- Job: hold the shape of a long-endurance UAV's inner wing between main spar and rear spar, and pass the skins' air load to the spars.
- Datum: the main spar's centre, x aft, z up. The spar is an I-beam: web 9.5 thick, caps reaching 50 aft, 167.6 clear between them.
- Outer wing surface: z +105 and −105 at the spar; about −16 and −79 at x 682, where the rear spar's web begins. That spar leans 7°, its top aft, and has flanges 2.4 thick on the skins, which reach 23 forward of the web. The skins are 1.2 thick.
- Stringers 20 wide and 28 high come bonded to the skins: upper at x 109, 191, 280, 376, 492; lower at x 81, 243, 385. The skins go on straight up and down.
- Cable looms and a 10 mm fuel hose pass along the wing.
- Load: about 3 kN of lift at 2.5 g.
- 144 a year.

Three kilonewtons over a plate some 200 mm deep is little, so handling and bonding area matter more than strength. I cut the rib by laser from 6.35 mm 6061-T6. At 144 a year a pressed, flanged rib would need a tool, while the plate's edge already gives a bonding face.

The front end is a tongue that reaches between the spar's caps to the web. I leave 1.5 mm at each cap, because an extruded throat of this size can come out some 2.5 mm too narrow or too wide. With 0.3 mm at each cap the tongue would take up only 0.6 mm of that, and the rib might not go in. Epoxy paste fills what is left, 0.25 to 2.75 mm at each cap. The load doesn't depend on it: the tongue's end, 164.6 mm high, could pass the whole 3 kN into the web at 2.9 MPa of glue. Elsewhere the edge stays 0.1 mm off the skins for glue.

Eight notches clear the stringers by 1.5 mm. They open straight up or down, so a skin with its stringers drops on. The rear corners are cut back for the rear spar's flanges.

Four round holes, from about 131 mm down to 27, lighten the plate and let looms and hose through. They sit low, to leave metal under the upper notches.

The part in OpenSCAD (millimetres):

```openscad
// Centre rib. x runs aft from the aircraft's nose and z up from the ground: the main spar's centre, the brief's datum, lies at x 4360, z 1600. The plate's middle is at y 0.

$fn = 96;

UPPER = 1;
LOWER = -1;
SKIN = 1.21;
WEB = 4.76;
PLATE = 6.35;
LUG = 9.53;
BOND = 0.1;
SPAR_X = 4360;
WING_MID = 1600;  // the section's middle and thickness at the spar
WING_THICK = 210;
TAIL = [5260, 1525];
DROOP = 7;  // of the trailing edge
BEAM_W = 100;  // centre spar
BEAM_CAP = 20;
THROAT_PLAY = 1.5;  // between a rib and each of its caps, for the extrusion's scatter; filled with epoxy paste
REAR_FLANGE = 28;
REAR_FLANGE_T = 2.4;
STRINGER_W = 20;
STRINGER_H = 28;
STRINGER_LIP = 10;
STRINGER_T = 1.2;
UPPER_STRINGERS = [0.16, 0.28, 0.41, 0.55, 0.72];  // places between the spar and the knee
LOWER_STRINGERS = [0.12, 0.36, 0.57];
NOSE_R = 23;
SURFACE_CHORD = 160;
EDGE_T = 3.2;
SPAR_GAP = 55;
KNEE = 62;
WEDGE = (NOSE_R - EDGE_T / 2) / SURFACE_CHORD;
INSIDE = -SKIN - BOND;  // from the wing's surface to the rib's edge

AFT = [cos(DROOP), -sin(DROOP)];  // the inner flap's directions, as x, z
UP = [sin(DROOP), cos(DROOP)];
HINGE = TAIL - SURFACE_CHORD * AFT;


// count even steps from a to b, with both ends.
function spread(a, b, count) = [for (k = [0:count]) a + (b - a) * k / count];

function on_curve(c, t) =
    pow(1 - t, 3) * c[0] + 3 * t * pow(1 - t, 2) * c[1] + 3 * t * t * (1 - t) * c[2] + pow(t, 3) * c[3];

function knee(way) =
    let (back = SURFACE_CHORD + KNEE)
    TAIL - back * AFT + way * (EDGE_T / 2 + WEDGE * back) * UP;

// Of the straight run from the knee to the tail.
function slope(way) =
    let (k = knee(way))
    (TAIL[1] + way * EDGE_T / 2 - k[1]) / (TAIL[0] - k[0]);

// One surface of the section from crest to knee, as a cubic whose x grows evenly.
function middle(way, out) =
    let (
        k = knee(way),
        s = slope(way),
        reach = k[0] - SPAR_X,
        crest = WING_MID + way * (WING_THICK / 2 + out),
        end = k[1] + way * out * norm([1, s])
    )
    [[SPAR_X, crest], [SPAR_X + reach / 3, crest], [k[0] - reach / 3, end - s * reach / 3], [k[0], end]];

// The height of an aerofoil's surface at x.
function level(way, x, out = INSIDE) =
    let (m = middle(way, out), k = m[3])
    x <= k[0] ? on_curve(m, (x - SPAR_X) / (k[0] - SPAR_X))[1] : k[1] + slope(way) * (x - k[0]);

// Points on an aerofoil's surface from x0 to x1.
function piece_of(way, x0, x1, count = 100) = [for (x = spread(x0, x1, count)) [x, level(way, x)]];

function flap_point(x, z) = HINGE + x * AFT + z * UP;

function stringer_section() =
    let (half = [
        [STRINGER_W / 2, 0],
        [STRINGER_W / 2, STRINGER_T],
        [STRINGER_T / 2, STRINGER_T],
        [STRINGER_T / 2, STRINGER_H - STRINGER_T],
        [STRINGER_LIP / 2, STRINGER_H - STRINGER_T],
        [STRINGER_LIP / 2, STRINGER_H]
    ])
    concat(half, [for (k = [len(half) - 1:-1:0]) [-half[k][0], half[k][1]]]);

// Open straight up or down, the way the skins go on.
module stringer_notch(way, place) {
    radius = 2;
    depth = 80;
    skin = middle(way, INSIDE);
    foot = on_curve(skin, place);
    run = on_curve(skin, place + 0.002) - on_curve(skin, place - 0.002);
    along = run / norm(run);
    inward = way * [along[1], -along[0]];
    corners = [for (p = stringer_section()) foot + p[0] * along + p[1] * inward];
    x0 = min([for (p = corners) p[0]]) - 1.5;
    x1 = max([for (p = corners) p[0]]) + 1.5;
    floor_z = way * min([for (p = corners) way * p[1]]) - way * 1.5;
    translate([x0 + radius, min(floor_z, floor_z + way * depth) + radius])
        offset(r = radius)
            square([x1 - x0 - 2 * radius, depth - 2 * radius]);
}

// Where the rear spar's front face lies.
function rear_spar_x(z) =
    let (at = flap_point(-SPAR_GAP - WEB - BOND / 5, 0))
    at[0] + tan(DROOP) * (z - at[1]);

// Where a surface meets the rear spar.
function rear_end(way, x = HINGE[0], turns = 4) =
    turns == 0 ? x : rear_end(way, rear_spar_x(level(way, x)), turns - 1);

// The corners of the rib's edge against the main spar, from the lower skin to the upper.
function spar_notch() =
    let (
        reach = SPAR_X + BEAM_W / 2 + BOND,
        web = SPAR_X + LUG / 2 + BOND,
        height = WING_THICK / 2 - SKIN - BEAM_CAP - THROAT_PLAY
    )
    [
        [reach, WING_MID - height],
        [web, WING_MID - height],
        [web, WING_MID + height],
        [reach, WING_MID + height]
    ];

function mid_wing(x) = (level(UPPER, x, 0) + level(LOWER, x, 0)) / 2;

// The rib's lightening holes as x, z, diameter.
function rib_holes(x, end) =
    let (size = round(level(UPPER, x + 50) - level(LOWER, x + 50) - 44))
    size > 24 && x + size < end - 25
        ? concat([[x + size / 2, mid_wing(x + size / 2), size]], rib_holes(x + size + 24, end))
        : [];

// The outside of the inner flap spar's flanges, from its middle, at x from its rear face.
function rear_flange_z(x) =
    let (heights = [
        for (way = [UPPER, LOWER])
            lookup(x, [
                for (p = piece_of(way, 4960, 5080, 40))
                    [(p - HINGE) * AFT + SPAR_GAP, abs((p - HINGE) * UP)]
            ])
    ])
    round(min(heights) * 100) / 100;

// What a centre rib leaves free for one of those flanges.
module rear_flange_room(way) {
    x1 = -REAR_FLANGE - 0.5;
    z0 = rear_flange_z(0) - REAR_FLANGE_T - 2 * BOND;
    z1 = rear_flange_z(x1) - REAR_FLANGE_T - 2 * BOND;
    polygon([
        for (p = [[0, z0], [x1, z1], [x1, z1 + 8], [0, z0 + 8]])
            flap_point(p[0] - SPAR_GAP, way * p[1])
    ]);
}

module rib_profile() {
    notch = spar_notch();
    upper_end = rear_end(UPPER);
    lower_end = rear_end(LOWER);
    less = STRINGER_H - 4;  // lightening holes are drawn in at the top where stringers pass the rib

    difference() {
        polygon(concat(
            notch,
            piece_of(UPPER, notch[0][0], upper_end),
            piece_of(LOWER, lower_end, notch[0][0])
        ));

        for (place = UPPER_STRINGERS) stringer_notch(UPPER, place);
        for (place = LOWER_STRINGERS) stringer_notch(LOWER, place);

        for (way = [UPPER, LOWER]) rear_flange_room(way);

        for (opening = rib_holes(SPAR_X + 75, lower_end))
            if (opening[2] - less > 20)
                translate([opening[0], opening[1] - less / 2])
                    circle(d = opening[2] - less);
    }
}

rotate([90, 0, 0])
    linear_extrude(height = PLATE, center = true)
        rib_profile();
```
